- Holds a 6 g glass prism over a light hole in a microscope's head, and lets it be shifted slightly until the image is aligned.
- Datum: the shelf's top and the prism's centre, x toward the outside of the head.
- Prism foot: 16 mm in x, 14 mm in y, cemented, its centre 1.0 mm above the shelf and leaning 0.75 degrees down toward +x. One side face leans outward by 22.5 degrees from the foot.
- The left and right channels mirror each other; the leaning face is at +y in one and at -y in the other, seen from the seat.
- Light hole: 13 mm, centred at x -0.8.
- Shelf threads: M3 at x 12.7, y ±7. The shelf ends at x 16.7.
- Adjustment: 0.25 mm each way.
- No stray reflections; 4,000 a year.

The lean is too small to set reliably by hand, so I build it into the pocket's floor. In a die this costs nothing, while milling would need a tilted fixture. Zinc casts thin sections well: the plate is 2.2 mm thick, with about 1 mm left under the glass.

The pocket is 16.1 mm long for the 16 mm prism, which squares it. Across, it is 14.9 mm for 14. The extra 0.9 mm makes room for the leaning face, which stands out about 0.5 mm at the plate's top. The pocket is the same on both sides, so one casting serves both channels, turned half round.

Two M3 screws pass through 3.5 mm holes, so the seat can float by 0.25 mm before they are tightened. Raised bosses, 3.5 mm high, carry the screw heads. The plate ends at x 16.5, about level with the shelf's edge.

All holes are cored with draft. Black paint kills reflections.

The part in FreeCAD (millimetres):

```python
"""Prism seat. The pocket squares the prism and gives it its lean; the seat floats on its screws until the image is level."""

from math import radians, sqrt, tan

import FreeCAD as App
import Part
from FreeCAD import Vector

SIDES = (1, -1)  # toward +y, toward -y
UP = Vector(0, 0, 1)
DOWN = Vector(0, 0, -1)
DRAFT = 1

STEREO = 5
SHELF_TOP = 33.5
EYE_TOE = 3.5
PRISM_Z = 34.5
PRISM_A = 14
PRISM_W = 16
PRISM_LEAN = (STEREO - EYE_TOE) / 2
SEAT_SCREWS, SEAT_HOLE, SEAT_T, SEAT_BOSS = [(12.7, s * 7) for s in SIDES], 13, 2.2, 3.5


def posts(points, d, z, height, draft=DRAFT):
    """Bosses that grow thicker from their free end at z."""
    wide = d / 2 + abs(height) * tan(radians(draft))
    out = UP if height > 0 else DOWN
    return [Part.makeCone(d / 2, wide, abs(height), Vector(x, y, z), out) for x, y in points]


def outline(points, z, by=0):
    """An anticlockwise rectangle, shrunk by so much; (x, y, r) rounds a corner."""
    corners, edges = [], []
    for a, p, b in zip(points[-1:] + points, points, points[1:] + points[:1]):
        u = Vector(p[0] - a[0], p[1] - a[1], 0).normalize()
        v = Vector(b[0] - p[0], b[1] - p[1], 0).normalize()
        corner = Vector(p[0], p[1], z) + (v - u) * by
        r = p[2] - by if p[2:] else 0
        middle = corner + (v - u) * (r * (1 - 1 / sqrt(2)))
        corners.append((corner - u * r, middle, corner + v * r, r))
    for (start, middle, end, r), following in zip(corners, corners[1:] + corners[:1]):
        if r:
            edges.append(Part.Arc(start, middle, end).toShape())
        edges.append(Part.LineSegment(end, following[0]).toShape())
    return Part.Wire(edges)


def prism(points, height, taper):
    """Extrudes an outline, which shrinks by the taper on its way."""
    return Part.makeLoft([outline(points, 0), outline(points, height, height * tan(radians(taper)))], True, True)


plate = prism([(-10, -10.5, 2), (16.5, -10.5, 3), (16.5, 10.5, 3), (-10, 10.5, 2)], SEAT_T, 2 * DRAFT)
seat = plate.multiFuse(posts(SEAT_SCREWS, 6.2, SEAT_BOSS, -2, draft=2)).removeSplitter()

x, y = (PRISM_W + 0.1) / 2, (PRISM_A + 0.9) / 2
pocket = prism([(-x, -y), (x, -y), (x, y), (-x, y)], 2, -2 * DRAFT)
pocket.Placement = App.Placement(Vector(0, 0, PRISM_Z - SHELF_TOP), App.Rotation(Vector(0, 1, 0), PRISM_LEAN))
seat = seat.cut(pocket)

for hole in posts([(-0.8, 0)], SEAT_HOLE, 0, SEAT_T, 2) + posts(SEAT_SCREWS, 3.5, 0, SEAT_BOSS, 2):
    seat = seat.cut(hole)

result = seat.removeSplitter()
Part.show(result)
```
